A gondola hangs under the belly of a helium figure on two hook-and-loop strips. The belly is thin weldable film, and I don't want the strips pulling on it directly. Please design what goes between them.

Datum is the middle of the belly panel. The panel is 703 mm long between its two cross seams, and each seam's tape covers 10 mm of it. Across the figure it curves at a radius of 604 mm. The strips are 50 mm wide and 540 mm long, lie lengthwise and centred, and have their centre lines 148 mm apart.

Gondola and ballast weigh 4.7 kg, and the propellers can pull down with another 22 N, so allow 70 N. The skin is folded for transport with this piece on it. Two are needed each year.

The strips' edges are where the film would be overloaded, since a stiff strip ends there and limp skin begins. A second layer of the same 0.3 mm fabric film moves that step outwards and still folds. It is cut flat and welded to the panel before the panel joins the envelope.

It is 640 mm long, 50 mm past each end of the strips. That still leaves about 20 mm to the seam tapes, so no more than two layers lie on top of each other. Across the figure it measures about 320 mm. The strips' outer edges are 99 mm from the middle, so some 60 mm of doubler lies beyond them on each side.

Averaged over the strips, 70 N / (2 × 50 × 540 mm²) is only 1.3 kPa. The piece is there for the edges and for peeling, not for the average load. One sheet under both strips also ties them together.

The part in FreeCAD (millimetres):

```python
"""Belly doubler. A second layer of film that spreads the gondola's weight.

Drawn curved, as it lies on the filled belly, in the figure's coordinates: x runs aft, y to the figure's right, and the soles are at z = 0.
The middle of the belly panel, on its outer face, is at (810, 0, 1565); the panel rises 5.7 degrees toward the tail.
"""

import math

import FreeCAD as App
import Part
from FreeCAD import Vector

FILM = 0.3
SEAM_STEP = 5  # degrees between the match marks round a seam
TRUNK = [  # the seams at the ends of the belly panel: x, z, half width, half depth
    (1160, 2600, 790, 1000),
    (460, 2520, 760, 990),
]
BELLY_RADIUS = 604  # of the keel's curve across the figure
DOUBLER_LENGTH, DOUBLER_ANGLE = 640, 15


def match_marks(degrees):
    """One point on each seam, at that angle from the underside toward the left. Neighbours share a tangent plane, which is why the panels unroll."""
    across, up = -math.sin(math.radians(degrees)), -math.cos(math.radians(degrees))
    marks = []
    for x, z, wide, deep in TRUNK:
        reach = math.hypot(wide * across, deep * up)
        marks.append(Vector(x, wide**2 * across / reach, z + deep**2 * up / reach))
    return marks


def seam_edge(k, span):
    """Seam k of the panel, between two angles."""
    angles = range(span[0], span[1] + 1, SEAM_STEP)
    curve = Part.BSplineCurve()
    curve.interpolate(Points=[match_marks(a)[k] for a in angles], Parameters=[float(a) for a in angles])
    return curve.toShape()


span = (-DOUBLER_ANGLE, DOUBLER_ANGLE)
panel = Part.makeRuledSurface(seam_edge(0, span), seam_edge(1, span))

# A place on the film: x along the limb
a, b = match_marks(0)
on_skin = App.Placement((a + b) * 0.5, App.Rotation(Vector(1, 0, 0), a - b))
box = Part.makeBox(
    DOUBLER_LENGTH, BELLY_RADIUS, BELLY_RADIUS,
    Vector(-DOUBLER_LENGTH / 2, -BELLY_RADIUS / 2, -BELLY_RADIUS / 2),
).transformed(on_skin.toMatrix())
face = panel.common(box).Faces[0]

# The film goes on the outside, which faces down
u0, u1, v0, v1 = face.ParameterRange
normal = face.normalAt((u0 + u1) / 2, (v0 + v1) / 2)
doubler = face.makeOffsetShape(FILM if normal.z < 0 else -FILM, 1e-5, fill=True)

result = doubler
Part.show(result)
```
